- Holds the gears between a motor and a robot vacuum's brush roller, and one of the roller's bearings.
- Datum: roller axis, on the end face of the frame that carries the case. x forward, y up, z outward.
- Frame: a slot 15.9 mm wide round the axis, open downward, 2.8 mm deep; holes for 2.2 mm screws at (12.7, 22) and (-2.6, 25.3).
- Motor behind the face at (28.3, 30.1): 10 mm boss, two M2.5 threads 8 mm either side, on a line 10° off x.
- Gears between z 2.3 and 12.7, with tip radii: output 9.2 at the datum, idler 11.8 at (18.6, 6.8), first gear 12.4 at (30.9, 15.4). The idler runs only above z 8.7. Idler and first gear turn on 2 × 14 mm steel pins.
- Output gear's bearing: 8 × 12 × 3.5 mm, partly in the slot.
- A screwed cover closes the case at z 13.
- A jam gives 0.12 N m at the roller.
- Grease inside, hair and dust outside. 100,000 a year.

Everything depends on the axes keeping their distances, so motor seat, pin seats and bearing seat are all formed by one moulding. Acetal suits the grease and lets the gears run against it.

The outline is a band drawn round the four axes and the cover's screws, with 2 mm walls and floor. It leaves about 0.7 mm or more round every gear.

A boss 15.6 mm across reaches back into the frame's slot and centres the case. The bearing sits inside it, pressed into 11.94 mm, with 1.8 mm of wall round it.

At a jam the output's teeth push with 0.12 / 0.0084 = 14 N, and the idler's pin feels up to twice that. The idler runs high in the case, so its pin stands in a post that supports it up to z 8.4. This post and a low boss round the first gear's pin, both 4.4 mm across, carry the gears' end faces.

Three bosses inside the wall take the cover's screws. One frame screw falls outside the band, so the floor grows an ear for it.

CAD program (CadQuery, mm):

```python
"""Roller gear case."""

import math
import cadquery as cq

THIN = 2.0
DRAFT = 0.6
SLOPE = math.tan(math.radians(DRAFT))
COVE = 1
SMALL_BOSS, SMALL_PILOT, SMALL_CLEAR = 5.0, 1.7, 2.4  # for 2.2 thread-forming screws
LAND = 2.4  # length of a moulded seat that has no draft
PINION_TEETH = 12
STAGES = [(0.5, 48), (0.6, 50), (0.8, 44)]  # module, teeth of the wheel
CENTRES = [m * (PINION_TEETH + z) / 2 for m, z in STAGES]
IDLER_TEETH, ROLLER_TEETH = 38, 28
UPPER_Z = 8.5
CASE_Z = 13
THRUST_D, THRUST = 4.4, 0.4  # the gears run between bosses round their pins, clear of their gates
PIN_PRESS = 1.98
PIN_Z = 0.8
MOTOR_BOSS = 10
MOTOR_SCREW = 8
HOOD_HALF = 77.2
SEAT_Y = 80
ROLLER_TRAIN_ANGLES = (20, 35, 100)  # roller to idler, to first gear, to motor
ROLLER_CASE_SCREWS, ROLLER_COVER_SCREWS = [(12.7, 22), (-2.6, 25.3)], [(12, -8), (43.5, 26), (6, 21.5)]
CASE_BEARING = (8, 12, 3.5)
CASE_BOSS = 15.6


def polar(r, angle, origin=(0, 0)):
    return origin[0] + r * math.cos(math.radians(angle)), origin[1] + r * math.sin(math.radians(angle))


def chain(lengths, angles):
    """Centres of a gear train, each a centre distance from the last."""
    points = [(0, 0)]
    for length, angle in zip(lengths, angles):
        points.append(polar(length, angle, points[-1]))
    return points


def hull(circles, inset=0):
    """The outline of a band laid round circles (centre, radius)."""
    circles = [(c, r - inset) for c, r in circles]
    reach = lambda c, a: polar(c[1], a, c[0])[0] * math.cos(math.radians(a)) + polar(c[1], a, c[0])[1] * math.sin(math.radians(a))
    outer = [max(circles, key=lambda c: reach(c, a + 0.5)) for a in range(360)]
    ring = [c for c, before in zip(outer, outer[-1:] + outer) if c != before]
    sides = [math.degrees(math.atan2(b[0][1] - a[0][1], b[0][0] - a[0][0]) - math.acos((a[1] - b[1]) / math.dist(a[0], b[0]))) for a, b in zip(ring, ring[1:] + ring[:1])]
    outline = cq.Workplane("XY").moveTo(*polar(ring[0][1], sides[-1], ring[0][0]))
    for (c, r), (c2, r2), a0, a1 in zip(ring, ring[1:] + ring[:1], sides[-1:] + sides, sides):
        outline = outline.threePointArc(polar(r, a0 + (a1 - a0) % 360 / 2, c), polar(r, a1, c))
        outline = outline.lineTo(*polar(r2, a1, c2))
    return outline.close()


def drafted(low, high, z0, z1):
    """A solid with straight sides from one outline at z0 to another at z1."""
    wires = [low.moved(cq.Location((0, 0, z0))), high.moved(cq.Location((0, 0, z1)))]
    return cq.Workplane(obj=cq.Solid.makeLoft(wires, True))


def posts(points, d, z0, z1):
    """Round posts of diameter d at z0 that narrow toward z1."""
    high = z1 - z0
    cone = cq.Solid.makeCone(d / 2, d / 2 - high * SLOPE, high, cq.Vector(0, 0, z0))
    return cq.Workplane("XY").pushPoints(points).eachpoint(lambda loc: cone.moved(loc))


def pins(points, d, z0, z1):
    return cq.Workplane("XY", origin=(0, 0, z0)).pushPoints(points).circle(d / 2).extrude(z1 - z0)


def turned(*profile):
    """A profile of (radius, height) revolved about an upright axis."""
    return cq.Workplane("XZ").polyline(profile).close().revolve(360, (0, 0, 0), (0, 1, 0))


def screw_hole(at, d, z0, z1):
    """A blind hole from z0 down to z1 with a lead-in."""
    return turned(
        (0, z0), (d / 2 + 0.35, z0), (d / 2, z0 - 0.35), (d / 2 - SLOPE * (z0 - z1), z1), (0, z1)
    ).translate((*at, 0))


def press_seat(d, z0, z1):
    """A hole that grips on a straight land at z1, and is drafted from there to its lead-in at z0."""
    mouth = d / 2 + 1.7 * SLOPE * (z0 - z1 - LAND)
    return turned((0, z0), (mouth + 0.35, z0), (mouth, z0 - 0.35), (d / 2, z1 + LAND), (d / 2, z1), (0, z1))


BOTH = (1, -1)
ORIGIN = (0, 0)


def gear_room(lobes, wall):
    """The room inside a gearbox, with a cove round its floor."""
    core = hull(lobes, wall).val().offset2D(-1.5 * COVE)[0]
    floor = core.offset2D(1.5 * COVE - SLOPE * (CASE_Z - THIN))[0]
    mouth = core.offset2D(1.5 * COVE)[0]
    return drafted(floor, mouth, THIN, CASE_Z).faces("<Z").edges().fillet(COVE)


def gear_case(lobes, motor, motor_turn, boss, screw, axes):
    """Tub of a gearbox: the motor's seat at z = 0, open at CASE_Z."""
    screws = [polar(s * screw, motor_turn, motor) for s in BOTH]
    rim = hull(lobes, SLOPE * (CASE_Z - THIN))
    return (
        hull(lobes).extrude(THIN)
        .union(drafted(hull(lobes).val(), rim.val(), THIN, CASE_Z))
        .cut(gear_room(lobes, THIN))
        .cut(pins([motor], boss + 0.1, 0, THIN))
        .cut(pins(screws, 2.8, 0, THIN))
        .union(posts(axes, THRUST_D, THIN, THIN + THRUST))
        .cut(pins(axes, PIN_PRESS, PIN_Z, THIN + THRUST))
    )


ROLLER_AXES = chain([STAGES[1][0] * (ROLLER_TEETH + IDLER_TEETH) / 2, STAGES[1][0] * (IDLER_TEETH + PINION_TEETH) / 2, CENTRES[0]], ROLLER_TRAIN_ANGLES)
ROLLER_LOBES = [*zip(ROLLER_AXES, (12, 14.6, 15.2, 14)), *[(at, 2.7) for at in ROLLER_COVER_SCREWS]]
ROLLER_MOTOR_TURN = ROLLER_TRAIN_ANGLES[-1] - 90

ear, seat = ROLLER_CASE_SCREWS[1], THIN - CASE_BEARING[2]

case = gear_case(ROLLER_LOBES, ROLLER_AXES[3], ROLLER_MOTOR_TURN, MOTOR_BOSS, MOTOR_SCREW, ROLLER_AXES[1:3])

case = case.union(posts(ROLLER_COVER_SCREWS, SMALL_BOSS, THIN - 0.5, CASE_Z))
for at in ROLLER_COVER_SCREWS:
    case = case.cut(screw_hole(at, SMALL_PILOT, CASE_Z, THIN))

result = (
    case
    .union(hull([(ear, 3.4), ((ear[0] + 6, ear[1] - 11), 6)]).extrude(THIN))
    .union(pins([ORIGIN], CASE_BOSS, HOOD_HALF - SEAT_Y, 0))
    .union(posts([ROLLER_AXES[1]], THRUST_D, THIN, UPPER_Z - 0.1))
    .cut(press_seat(CASE_BEARING[1] - 0.06, THIN, seat))
    .cut(pins([ORIGIN], CASE_BEARING[1] - 1.6, seat - 0.3, seat))
    .cut(pins([ORIGIN], CASE_BEARING[0] + 0.6, -3, THIN))
    .cut(pins([ROLLER_AXES[1]], PIN_PRESS, PIN_Z, UPPER_Z))
    .cut(pins(ROLLER_CASE_SCREWS, SMALL_CLEAR, 0, THIN))
)
```
